A racing drone's satellite receiver needs a seat with a free view of the sky, above the camera. The receiver is 12 mm square and 4.4 mm deep, aerial face up. Its lead has a plug of 5 x 2.8 mm and leaves from below, towards the rear. Fast flight is about 25° nose down, and reception matters most then.

Take as datum the point midway between the two front post screws, on the top plate's upper face. The screws are M2, 28 mm apart. At full tilt, the top edge of the camera's hood is 16.8 mm ahead of the datum and 2.1 mm above; set level, the camera's flat top lies 2.9 mm below and ends 4.4 mm ahead. The plate ends 0.7 mm ahead, but 4.3 mm round the screws. A power plug 15.6 mm wide begins 1.9 mm behind and must stay free. We build 400 a year.

The seat leans back 25°, so the aerial faces straight up in fast flight. It is a block 15.8 mm wide, 17 long and 6 thick, whose underside clears the camera's hood by 0.5 mm at its highest setting, and the camera's top by 0.4 mm when level.

The receiver lies flush in a pocket 12.3 mm square and 4.4 mm deep, with side walls of 1.75 mm and a floor of 1.6 mm. A way 5.6 mm wide through the floor and rear wall lets the plug pass, and is open downward.

Two ears, 3 mm thick, sit under the existing post screws, so the part needs no fixings of its own. They ramp up into the block's sides, where a knock would bend them most. The middle stops short of the plate's edge and the power plug.

Sloped block, flat ears and open-bottomed pocket would make an awkward mould; sintered PA12 gives them directly, and lets radio signals through. The front face has a shallow recess of 10 x 3.2 mm.

The model, in CadQuery:

```python
"""Visor: x to the drone's left, y aft, z up. The brief's datum, midway between the front post screws on the top plate, is at (0, -48.4, 21.5)."""

import cadquery as cq

M2_PRINTED = 2.4
TOP_T = 1.5
POST_H = 20
FRONT_POST = (14, -48.4)
TOP_Z = POST_H + TOP_T
LOBE_R = 4.3
VISOR_W, VISOR_T, VISOR_L, VISOR_TILT, VISOR_EAR = 15.8, 6, 17, 25, 3
VISOR = cq.Plane(cq.Location((0, -66.4, 31.4), (1, 0, 0), -VISOR_TILT))  # its upper front edge
PATCH, PATCH_T, PATCH_Y, GNSS_T = 12, 2, 8.7, 2.4
LOOM_WAY_X, LOOM_WAY = -3, (5.6, 3.6)  # passes a four-way JST SH plug, 5 x 2.8


def pair(point):
    """A point and its mirror image across the aircraft."""
    return [point, (-point[0], *point[1:])]


def both_sides(corners):
    """The corners of one side, front to rear, closed by those of the other."""
    return [*corners, *[(-x, y, r) for x, y, r in reversed(corners) if x]]


def rounded(corners):
    """A sketch through corners (x, y, radius)."""
    points = [c[:2] for c in corners]
    sketch = cq.Sketch().polygon([*points, points[0]])
    for x, y, r in corners:
        if r:
            sketch = sketch.vertices(cq.selectors.NearestToPointSelector((x, y, 0))).fillet(r).reset()
    return sketch


post_x, post_y = FRONT_POST
top = cq.Workplane("XY", origin=(0, 0, TOP_Z))

peak = (
    cq.Workplane(VISOR)
    .center(0, VISOR_L / 2)
    .rect(VISOR_W, VISOR_L)
    .extrude(-VISOR_T)
    .edges()
    .fillet(0.7)
    .cut(cq.Workplane("XY", origin=(0, -50, TOP_Z)).box(30, 10, 10, centered=(True, False, True)))
    .cut(top.pushPoints(pair((VISOR_W / 2 + 0.5, -51))).rect(2, 5).extrude(-5))  # clear of the top plate's ears
)

outline = rounded(both_sides([(VISOR_W / 2 - 0.4, -58, 0), (8.4, -53.6, 3.6), (post_x + LOBE_R + 0.3, post_y - LOBE_R + 0.2, 4.1),
                              (post_x + LOBE_R, post_y + LOBE_R - 0.6, 3.7), (11.2, post_y + LOBE_R - 0.6, 3), (7, -50, 3)]))
ears = (
    cq.Workplane("XY", origin=(0, 0, TOP_Z))
    .placeSketch(outline)
    .extrude(VISOR_EAR)
    .faces(">Z")
    .edges()
    .fillet(0.6)
)

ramp = cq.Workplane("XY", origin=(0, 0, TOP_Z + VISOR_EAR))
for rise, out, aft in ((0, 10.2, -51.4), (1.5, VISOR_W / 2 - 0.5, -55.2)):  # each ear ramps up into the peak's edge
    ramp = (
        ramp.workplane(offset=rise)
        .polyline([(VISOR_W / 2 - 1, -55.8), (out, (aft - 55.8) / 2 + 0.2), (VISOR_W / 2 - 1, aft)])
        .close()
    )
ramp = ramp.loft(combine=False)
ears = ears.union(ramp).union(ramp.mirror("YZ"))

holes = (
    cq.Workplane("XY", origin=(0, 0, TOP_Z))
    .pushPoints(pair(FRONT_POST))
    .circle(M2_PRINTED / 2)
    .extrude(VISOR_EAR)
)
pocket = (
    cq.Workplane(VISOR)
    .workplane(offset=2)
    .center(0, PATCH_Y)
    .rect(PATCH + 0.3, PATCH + 0.3)
    .extrude(-(PATCH_T + GNSS_T + 2))
)
loom_way = (  # open downward through the pocket's floor and rear wall
    cq.Workplane(VISOR)
    .workplane(offset=-PATCH_T - 0.8)
    .center(LOOM_WAY_X, PATCH_Y + PATCH / 2)
    .rect(LOOM_WAY[0], 2 * LOOM_WAY[1])
    .extrude(-VISOR_T)
)
front_recess = (
    cq.Workplane(VISOR)
    .transformed(offset=(0, 0, -VISOR_T / 2), rotate=(90, 0, 0))
    .placeSketch(cq.Sketch().rect(10, 3.2).vertices().fillet(0.5))
    .extrude(-0.3)
)

result = peak.union(ears).cut(holes).cut(pocket).cut(loom_way).cut(front_recess)
```
